A wind turbine needs a plate that shows its electrical ratings. It goes on the upright round neck under the turbine's head, outdoors, where it should stay for the turbine's life.

- The neck is powder-coated cast aluminium, 90 mm across. Its straight side is 34 mm tall and starts 1.5 mm above the neck's lower end.
- Two 2.5 mm holes in the neck, 110° apart, lie 21 mm above that lower end.
- The text needs a clear field of 75 x 25 mm.
- Rain, sun and -20 to +40 °C. The plate carries no load but the wind, and must not rattle.
- Yearly number: 1,500.

A flat plate would touch a round neck along one line only, so this one is rolled to the neck's curve, with an inner radius of 45.05 mm. It then lies against the neck over its whole length.

I use 0.5 mm sheet of 5052-H32. It rolls easily, stands rain, and forms no corroding pair with the aluminium neck. A laser cuts the blank with its holes, which needs no die for 1,500 a year. The face is painted black.

The strip is 29 mm wide and covers 122° of the neck, about 97 mm. Two drive rivets hold it near its ends. Between their centres lie 87 mm, so some 80 mm stay clear between 5 mm rivet heads, enough for the text. The holes are 2.8 mm, and their 0.3 mm of play takes up small errors in rolling and drilling.

The part in build123d (millimetres):

```python
"""Rating plate. z = 0 is its mid-height, on the line of the rivet holes, 21 mm above the neck's lower end."""

from build123d import *

GLUE = 0.1
NECK_D = 90
PLATE_W = 29
PLATE_T = 0.5
PLATE_ARC = 122
PLATE_RIVET_ANGLE = 55
RIVET_D = 2.5
PLATE_STRIP = ((NECK_D + GLUE) / 2, PLATE_T, PLATE_W, PLATE_ARC, RIVET_D + 0.3, (-PLATE_RIVET_ANGLE, PLATE_RIVET_ANGLE))


def rolled_strip(radius, thickness, width, arc, hole, hole_angles):
    """A strip rolled about z, its middle toward +x."""
    with BuildPart() as strip:
        with BuildSketch(Plane.XZ.rotated((0, 0, -arc / 2))), Locations((radius + thickness / 2, 0)):
            Rectangle(thickness, width)
        revolve(axis=Axis.Z, revolution_arc=arc)
        with Locations(*[facing_out(radius, angle, 0) for angle in hole_angles]):
            Cylinder(hole / 2, 6 * thickness, mode=Mode.SUBTRACT)
    return strip.part


def on_mast_axis(z, angle=0, radius=0):
    return Pos(0, 0, z) * Rot(0, 0, angle) * Pos(radius, 0, 0)


def facing_out(radius, angle, z):
    """A piece's z points away from the upright axis."""
    return on_mast_axis(z, angle, radius) * Rot(0, 90, 0)


result = rolled_strip(*PLATE_STRIP)
```
